- Closes the rear end of a hospital robot, wraps round both corners and passes bumps on to a sliding bumper. Dimensions are from the robot's middle and the floor.
- Side panels: end at 166.5 mm back, leaving a 3 mm seam. There the body is 500 wide, widest at 115 high, and its sides curve to a 340 radius from 29 to 270 high.
- Overall rear limit: 380 mm back.
- Low scanner: head 62 across, 294 back, 25 to 64 high, needs a wide view.
- Light board: 234 high, outer edge bowed to a 360 radius about a point 50 mm ahead of the robot's middle. It must show.
- Corner scanner: 50 mm square, turned 45 degrees, 217 back and 164 to the left, rising to 303 high. The cover draws off backward past it.
- Moves 10 mm lengthwise. Wiped daily. 40 a year.

This skin curves in two directions, so it can't be bent from flat sheet, and forty a year won't pay for an injection mould. I vacuum form it from ABS on a simple tool, to a mean wall of 3 mm. The sheet must start thicker: counting the underside that is trimmed off, it stretches from a mouth of 0.116 m2 to a skin of about 0.28 m2, which is 2.4 times, and 3 x 2.4 = 7.2 mm. So I start from 8 mm sheet. The wall will still vary, and its thinnest corner has to be measured on the first forming.

The rear is a bow of 400 mm radius with 120 mm corners, and reaches 350 mm back. That keeps the inside clear of the light board through the 10 mm of travel. Flanks and top rim have 3 degrees of draft, so the part leaves the tool endwise, and the shoulder is rounded to 20 mm.

The openings are routed afterwards. An arch 336 mm wide at the hem, its top 70 mm above the floor, frees the low scanner's view. A slot of 364 x 17 mm at 235 mm height shows the light. The top is open in the middle, with a pocket round the corner scanner; beside it the rim is cut back to the seam, or the cover would catch when drawn off.

The model, in CadQuery:

```python
"""Rear cover. The origin is on the floor under the robot's middle; -x points back, and +y to the robot's left."""

import math
import cadquery as cq

LENGTH = 700
WALL = 3
HEM, BELLY, RIM = 29, 115, 270
BARREL_R, SHOULDER_R = 340, 20
BOW_R, CORNER_R, CORNER_Y = 400, 120, 128.5
DRAFT = 3
SEAM_X = 168
SEAM_GAP = 3
OPEN_X, OPEN_Y, OPEN_R = 240, 168, 25
POCKET_W, POCKET_OUT, POCKET_IN, POCKET_Y = 84, 37, 90, 201
ARCH_TOP, ARCH_FLAT, ARCH_R = 70, 115, 55
STRIP_Z, STRIP_L, STRIP_H = 235, 364, 17
BOW_X = BOW_R - LENGTH / 2
BOW_ANGLE = math.degrees(math.asin(CORNER_Y / (BOW_R - CORNER_R)))
CORNER_X = BOW_X - (BOW_R - CORNER_R) * math.cos(math.radians(BOW_ANGLE))
BAY_X = 252
SCANNER_X = 217
SCANNER_Y = 164


def polar(radius, angle):
    return radius * math.cos(math.radians(angle)), radius * math.sin(math.radians(angle))


def level(z):
    return cq.Workplane("XY", origin=(0, 0, z))


def across(x):
    """The upright plane at x, drawn in y and z; its normal is +x."""
    return cq.Workplane("YZ", origin=(x, 0, 0))


def upright(x, y, heading):
    c, s = polar(1, heading)
    return cq.Workplane(cq.Plane(origin=(x, y, 0), xDir=(c, s, 0), normal=(s, -c, 0)))


def barrel_section(plane, reach, under, foot):
    """Half the shell's upright section, under its outer face by that much, before the shoulder is rounded."""
    radius, top = BARREL_R - under, RIM + 5
    hem, crown = [(reach - BARREL_R + math.sqrt(radius**2 - (z - BELLY) ** 2), z) for z in (foot, top)]
    return (
        plane.moveTo(*hem)
        .threePointArc((reach - under, BELLY), crown)
        .lineTo(0, top)
        .lineTo(0, foot)
        .close()
    )


def rim_height(x, under):
    slope = math.radians(DRAFT)
    return RIM + (x + SEAM_X) * math.tan(slope) - under / math.cos(slope)


def end_body(under, foot=HEM, past=10):
    """The solid of the robot's end: bow, corners and flanks, with a top that falls toward the bow."""
    flank = 90 + DRAFT
    body = barrel_section(upright(BOW_X, 0, 180 - BOW_ANGLE), BOW_R, under, foot).revolve(
        2 * BOW_ANGLE, (0, 0), (0, 1)
    )
    for side, start in ((1, flank), (-1, 180 + BOW_ANGLE)):
        y = side * CORNER_Y
        corner = barrel_section(upright(CORNER_X, y, start), CORNER_R, under, foot)
        body = body.union(corner.revolve(180 - BOW_ANGLE - flank, (0, 0), (0, 1)))
        straight = barrel_section(upright(CORNER_X, y, side * flank), CORNER_R, under, foot)
        body = body.union(straight.extrude(side * 80))
    body = body.union(level(foot).center(CORNER_X + 40, 0).rect(80, 2 * CORNER_Y + 40).extrude(RIM + 5 - foot))

    end, back = past - SEAM_X, -LENGTH / 2 - 50
    envelope = (
        cq.Workplane("XZ")
        .polyline([(back, 0), (end, 0), (end, rim_height(end, under)), (back, rim_height(back, under))])
        .close()
        .extrude(300, both=True)
    )
    body = body.intersect(envelope)
    return body.faces(">Z").edges("not >X").fillet(SHOULDER_R - under)


def top_opening(z, height):
    """The opening in the whole robot's top, with a scanner pocket in two opposite corners; one of them falls on this cover."""
    opening = level(z).rect(2 * OPEN_X, 2 * OPEN_Y).extrude(height).edges("|Z").fillet(OPEN_R)
    pocket = (
        cq.Workplane("XY", origin=(-SCANNER_X, SCANNER_Y, z))
        .transformed(rotate=(0, 0, 135))  # its x points out of the corner
        .center((POCKET_OUT - POCKET_IN) / 2, 0)
        .rect(POCKET_OUT + POCKET_IN, POCKET_W)
        .extrude(height)
        .edges("|Z")
        .fillet(OPEN_R)
    )
    return opening.union(pocket).union(pocket.rotate((0, 0, 0), (0, 0, 1), 180))


def end_opening(z, height):
    """Beside the scanner the rim is cut back as far as the seam, so that the cover draws off past it."""
    relief = (
        level(z)
        .center(0, POCKET_Y / 2)
        .rect(2 * SCANNER_X, POCKET_Y)
        .extrude(height)
        .edges("|Z")
        .fillet(OPEN_R / 2)
    )
    return top_opening(z, height).union(relief)


cover = end_body(0).cut(end_body(WALL, HEM - 5, 12))
cover = cover.cut(across(-SEAM_X - SEAM_GAP / 2).rect(600, 600).extrude(20))
cover = cover.cut(end_opening(RIM - 18, 25))

arch = across(-BAY_X).center(0, ARCH_TOP - ARCH_R).slot2D(2 * (ARCH_FLAT + ARCH_R), 2 * ARCH_R).extrude(-110)
strip = across(-BAY_X).center(0, STRIP_Z).slot2D(STRIP_L, STRIP_H).extrude(-110)
cover = cover.cut(arch).cut(strip)

result = cover
```
